- Purpose: the single-use metal seal between two tube fittings, carried in a plastic retainer.
- Datum: the front face of the retainer's lip, z = 0, on the common axis.
- Beads: one each side, hard polished stainless, 0.4 mm radius, 0.4 mm proud, on a 7.85 mm circle. They must stay unmarked.
- Travel: from first touch, each fitting closes by 0.09 mm. Its face must then stay clear of gasket and retainer, with gas slots of 0.25 mm at most.
- Retainer: 11.3 mm JS8 seat from z = −0.35 to −1.40, back rim at z = −1.6. In front of the seat a lip, 10.4 mm in the bore, fills z = 0 to −0.35, thinning to −0.25 at its bore. The seat stretches 0.1 mm safely.
- Leak-test gas must pass between gasket and seat.
- Fitting bore 4.6 mm, not to be narrowed.
- 350 bar; dry chlorine, hydrogen.
- Either face may go in first.
- 100,000 a year, with little metal wasted.

Nickel 200 stands dry chlorine and, annealed, is softer than the beads; hydrogen at 350 bar is to be tested. I upset it from wire and coin both faces, which wastes far less than turning from bar. Both steps harden the nickel, so it is annealed after coining, to spare the beads. The rim is then ground and the bore cut to size.

Each face has a groove 0.4 mm deep with 45° flanks. Its middle diameter is 8.2 mm, outside the bead circle, so the bead lands on the inner cone alone with the faces 0.19 mm apart. After closing, 0.10 mm remains. A groove centred on the bead would leave only 0.02 mm, less than the travel.

At 1.6 mm thick, both faces are level with the retainer. A 0.35 mm step at each edge takes the lip, whichever face leads. The 11.4 mm rim presses 0.1 mm tight into the seat, and two flats, 10.9 mm across, leave 0.2 mm for test gas. The bore is 5.3 mm. Mean hoop stress at 350 bar is 35 × 2.65 × 1.6/3.6 = 41 MPa, against at least 100 MPa yield.

CAD program (build123d, mm):

```python
"""Gasket. Soft metal ring about z, with a bead groove in each face and a vented rim.
Here z = 0 is mid-thickness, 0.8 mm behind the brief's datum."""

from math import radians, tan
from build123d import *

BEAD_CIRCLE_D = 7.85
GASKET_T = 1.6
LAND_D = 10
STEP_D = 10.2  # foot of the drafted step from land to rim
STEP_DEPTH = 0.35  # takes the retainer's lip; in both faces, so that either may lead
RIM_D = 11.4  # js7 after polishing
RIM_T = GASKET_T - 2 * STEP_DEPTH
RIM_CHAMFER = 0.1  # enters the seat without shaving it
VENT_FLATS = 10.9  # across two flats on the rim, which let leak test gas pass between gasket and seat
BORE_D = 5.3
BORE_CHAMFER = 0.04
GROOVE_D = BEAD_CIRCLE_D + 0.35
GROOVE_DEPTH = 0.4
GROOVE_FLOOR = 0.3
FLANK_ANGLE = 45
GROOVE_MOUTH = GROOVE_FLOOR + 2 * GROOVE_DEPTH / tan(radians(FLANK_ANGLE))

with BuildPart() as gasket:
    Cylinder(RIM_D / 2, RIM_T)
    chamfer(gasket.edges().filter_by(GeomType.CIRCLE), RIM_CHAMFER)
    with Locations((0, 0, (GASKET_T - STEP_DEPTH) / 2)):
        Cone(STEP_D / 2, LAND_D / 2, STEP_DEPTH)
    mirror(about=Plane.XY)
    Hole(BORE_D / 2)
    chamfer(gasket.edges(Select.LAST).filter_by(GeomType.CIRCLE), BORE_CHAMFER)
    # The back groove is like the front one
    with BuildSketch(Plane.XZ):
        with Locations((GROOVE_D / 2, -GASKET_T / 2)):
            Trapezoid(GROOVE_MOUTH, GROOVE_DEPTH, FLANK_ANGLE, align=(Align.CENTER, Align.MIN))
        mirror(about=Plane.XZ)
    revolve(axis=Axis.Z, mode=Mode.SUBTRACT)
    Box(RIM_D + 1, VENT_FLATS, GASKET_T + 1, mode=Mode.INTERSECT)

result = gasket.part
```
